This part closes the body's underside against wet soil and carries the electrics. 60 a year.

Datum: body centre, x forward, top of the bottom frame. It rests on tubes beyond y ±588.5 and beyond x 913.5, and on 40 mm tubes centred at y ±70 and (x 325 to 735) ±292. Battery trays, 55 kg each, reach from the latter out to y ±586.

Through it pass the mast seat (x -300 to 320, y ±150), 40 mm posts at (553,±70), (288,±608.5), (933.5,±608.5) and 60 × 40 posts at (-342,±608.5). Drives fill the space behind x -705; a pan below them starts at -540. The pan lies 90 mm below the datum, screwed under a cross tube (x -610 to -510) whose top is 40 mm below the datum.

Each unit has two M5 screws along x, reachable only from above. Centre; spacing: (-120,±480);226 (225,400);96 (225,310);96 (825,330);136 (90,400);106 (150,-340);186 (90,530);126 (755,0);276 (-120,330);196 (420,0);86 (825,440);86 (225,500);86. An M6 earth stud stands at (880,-230).

The frame carries the weight: each battery tray stands on a tube along its inner edge and ends 2.5 mm short of the side tube. So a flat 1.5 mm sheet in S235 is enough. It is laser-cut with no folds and welded down.

It runs from x -560 to 930 and to y ±605. That laps the side and front tubes by 16.5 mm, enough for stitch welds. The rear edge stops well short of the drives and lies over the front of the pan below them. But it is 40 mm above the cross tube that holds the pan, and a plain sheet would let wet soil in through this gap to the drives and the electrics. So three strips of the same 1.5 mm sheet, 39 mm high, are welded upright under the rear edge: one 98 mm long between the two middle tubes and one 496.5 mm long on each side. They stay 1 mm clear of the tubes beside and below them, so that they drop in with the sheet, and their lower corners are rounded to pass the frame's welds. A seam from behind, to the cross tube and up both ends of each strip, then closes what is left.

Openings for the mast seat and the posts leave 1 mm, so that the sheet can drop over parts that are already in place. But this is too little where those parts are welded to the tubes: a 3 mm fillet would reach 2 mm past the opening's edge and hold the sheet up. So each opening leaves 5 mm wherever its edge crosses a tube; the tube still closes the gap there.

With no access from below, the 26 unit screws need captive threads. The holes are 6.4 mm for M5 clinch nuts pressed in from underneath, which leaves the top flat for the units' feet. A 6 mm hole takes the pressed earth stud.

The part in CadQuery (millimetres):

```python
"""Floor."""

import cadquery as cq

SIDES = (-1, 1)  # right, left
CLINCH = {4: (5.4, 7.9, 2), 5: (6.4, 8.7, 2)}  # clinch nuts: hole, body, height
BODY_L = 1910
BODY_W = 1260
PANEL_T = 1.5
TUBE = 40
SEAM_POST_W = 60
FRAME_X, FRAME_Y = BODY_L / 2 - PANEL_T, BODY_W / 2 - PANEL_T
RAIL_X = FRAME_X - TUBE / 2
SEAM_X = -342
MID_POST_X = 288
BEARER_Y = 70
FLOOR_T, FLOOR_X, FLOOR_Y, FLOOR_GAP = 1.5, (-560, 930), 605, 1
WELD_GAP = 5  # where an opening's edge crosses a tube, for the fillet weld there
UNIT_EAR = 18
CONTROLLER, CONTROLLER_AT = (190, 130, 60), [(-120, s * 480) for s in SIDES]
CONTACTOR, CONTACTOR_AT = (60, 70, 80), (225, 400)
RESISTOR = (60, 30, 22)
RESISTOR_AT = (225, 310)
FUSE, FUSE_AT = (100, 40, 35), (825, 330)
FUSE_BLOCK = (70, 90, 35)
FUSE_BLOCK_AT = (90, 400)
BRANCH_FUSE = (50, 25, 22)
BRANCH_FUSE_AT = [(825, 440), (225, 500)]
EARTH_AT = (880, -230)
EARTH_STUD = (6, 16)
BUS_BAR, BUS_BAR_AT = (150, 35, 25), (150, -340)
CONVERTER, CONVERTER_AT = (90, 75, 35), (90, 530)
CHARGER, CHARGER_AT = (240, 140, 80), (755, 0)
JUNCTION, JUNCTION_AT = (160, 80, 55), (-120, 330)
TILT_SENSOR, TILT_SENSOR_AT = (50, 45, 25), (420, 0)
FLOOR_UNITS = [*((CONTROLLER, p) for p in CONTROLLER_AT), (CONTACTOR, CONTACTOR_AT), (RESISTOR, RESISTOR_AT), (FUSE, FUSE_AT), (FUSE_BLOCK, FUSE_BLOCK_AT), (BUS_BAR, BUS_BAR_AT),
               (CONVERTER, CONVERTER_AT), (CHARGER, CHARGER_AT), (JUNCTION, JUNCTION_AT), (TILT_SENSOR, TILT_SENSOR_AT), *((BRANCH_FUSE, p) for p in BRANCH_FUSE_AT)]
UNIT_SCREWS = [(x + s * (size[0] / 2 + UNIT_EAR), y) for size, (x, y) in FLOOR_UNITS for s in SIDES]
PUMP_X = 553
SEAT_X = (-300, 320)
SEAT_W = 300


def patch(xs, ys, plane="XY", offset=0):
    return (
        cq.Workplane(plane)
        .workplane(offset=offset)
        .center(sum(xs) / 2, sum(ys) / 2)
        .rect(abs(xs[1] - xs[0]), abs(ys[1] - ys[0]))
        .extrude(FLOOR_T)
    )


post, foot, edge = TUBE / 2 + FLOOR_GAP, TUBE / 2 + WELD_GAP, FRAME_Y - TUBE - FLOOR_GAP

floor = patch(FLOOR_X, (-FLOOR_Y, FLOOR_Y))
floor = floor.cut(patch((SEAT_X[0] - FLOOR_GAP, SEAT_X[1] + FLOOR_GAP), (-SEAT_W / 2 - FLOOR_GAP, SEAT_W / 2 + FLOOR_GAP)))
for s in SIDES:
    floor = floor.cut(patch((SEAT_X[0] - WELD_GAP, SEAT_X[1] + WELD_GAP), (s * BEARER_Y - TUBE / 2, s * BEARER_Y + TUBE / 2)))
    for xs in ([SEAM_X + t * (SEAM_POST_W / 2 + WELD_GAP) for t in SIDES], (MID_POST_X - foot, MID_POST_X + foot), (RAIL_X - foot, FLOOR_X[1])):
        floor = floor.cut(patch(xs, (s * edge, s * FLOOR_Y)))
    floor = floor.cut(patch((RAIL_X - post, FLOOR_X[1]), (s * (FRAME_Y - TUBE - WELD_GAP), s * FLOOR_Y)))  # the front tube is welded to the corner post too
    floor = floor.cut(patch((PUMP_X - foot, PUMP_X + foot), (s * BEARER_Y - post, s * BEARER_Y + post)))

floor = floor.faces(">Z").workplane(origin=(0, 0, 0)).pushPoints(UNIT_SCREWS).hole(CLINCH[5][0])
floor = floor.faces(">Z").workplane(origin=(0, 0, 0)).pushPoints([EARTH_AT]).hole(EARTH_STUD[0])

# welded on, they close the gap over the cross tube
for ys in ((post - BEARER_Y, BEARER_Y - post), *((s * (BEARER_Y + post), s * edge) for s in SIDES)):
    strip = patch(ys, (FLOOR_GAP - TUBE, 0), "YZ", FLOOR_X[0])
    floor = floor.union(strip.edges("|X and <Z").fillet(WELD_GAP))

result = floor
```
